We need the side flange for a chain pulley that hangs in full view at the top of a garden grill. It keeps the chain on the drum, and it should look like a smith's flower. Two per pulley make 6,000 a year.

Measure from the pulley's axis and the drum's end face. The drum is a tube of 32 mm outside and 28 mm inside diameter; the flange is fixed to its end for good. A 14 mm sleeve passes through the flange and is fixed to it too. The chain's back runs at a radius of 25.4 mm. A fixed cheek stands 6.2 mm beyond the drum's end and must never be touched. The chain pulls with 336 N round the drum, and only brushes the flange when its load swings. Black finish, outdoors.

The flange has to stand as high as the chain's back and stay thin. I press it from 1.5 mm DC01 sheet, which forms well, in a progressive die that pierces, flutes and blanks it.

The outline has 18 rounded petals. After rounding, the notches lie at a radius of 25.4 mm, level with the chain's back, and the tips at 26.8 mm.

Each petal has a flute raised 1.1 mm outward with 45-degree sides. The flutes draw the flower and stiffen the sheet against a sideways push. They start at a radius of 16.2 mm, just outside the drum, so the weld seat stays flat. Sheet and flute together stand 2.6 mm out, which leaves over 3 mm to the cheek. The 14.1 mm hole slips over the sleeve for welding, and powder coat follows.

The part in CadQuery (millimetres):

```python
"""Rosette."""

from math import cos, hypot, radians, sin
import cadquery as cq

SLEEVE_D = 14
ROSETTE_T, ROSETTE_HOLE, PETALS = 1.5, SLEEVE_D + 0.1, 18
PETAL_TIP, PETAL_NOTCH = (28, 5), (25.2, 1.5)  # corners of the rosette's outline: distance from the axis, rounding
FLUTE_AT, FLUTE_L, FLUTE_W, FLUTE_R, FLUTE_H = 20, 5.3, 1.5, 0.7, 1.1  # distance from the axis, flat top, height
PETAL_CORNERS = [(r * cos(a := radians(180 * k / PETALS)), r * sin(a)) for k, (r, _) in enumerate([PETAL_TIP, PETAL_NOTCH] * PETALS)]

rosette = cq.Workplane("XY").circle(ROSETTE_HOLE / 2).polyline(PETAL_CORNERS).close().extrude(ROSETTE_T)
for distance, rounding in (PETAL_TIP, PETAL_NOTCH):
    rosette = (
        rosette.edges("|Z")
        .filter(lambda e: abs(hypot(e.Center().x, e.Center().y) - distance) < 0.01)
        .fillet(rounding)
    )

# a flute embossed in each petal
flute_outline = (
    cq.Sketch()
    .rect(FLUTE_L + 2 * FLUTE_H, FLUTE_W + 2 * FLUTE_H)
    .vertices()
    .fillet(FLUTE_R + FLUTE_H)
)
flute = cq.Workplane("XY").placeSketch(flute_outline).extrude(FLUTE_H, taper=45)
flutes = (
    cq.Workplane("XY")
    .polarArray(FLUTE_AT, 0, 360, PETALS)
    .eachpoint(lambda loc: flute.val().moved(loc))
)
rosette = rosette.union(flutes.translate((0, 0, ROSETTE_T))).cut(flutes)

result = rosette
```
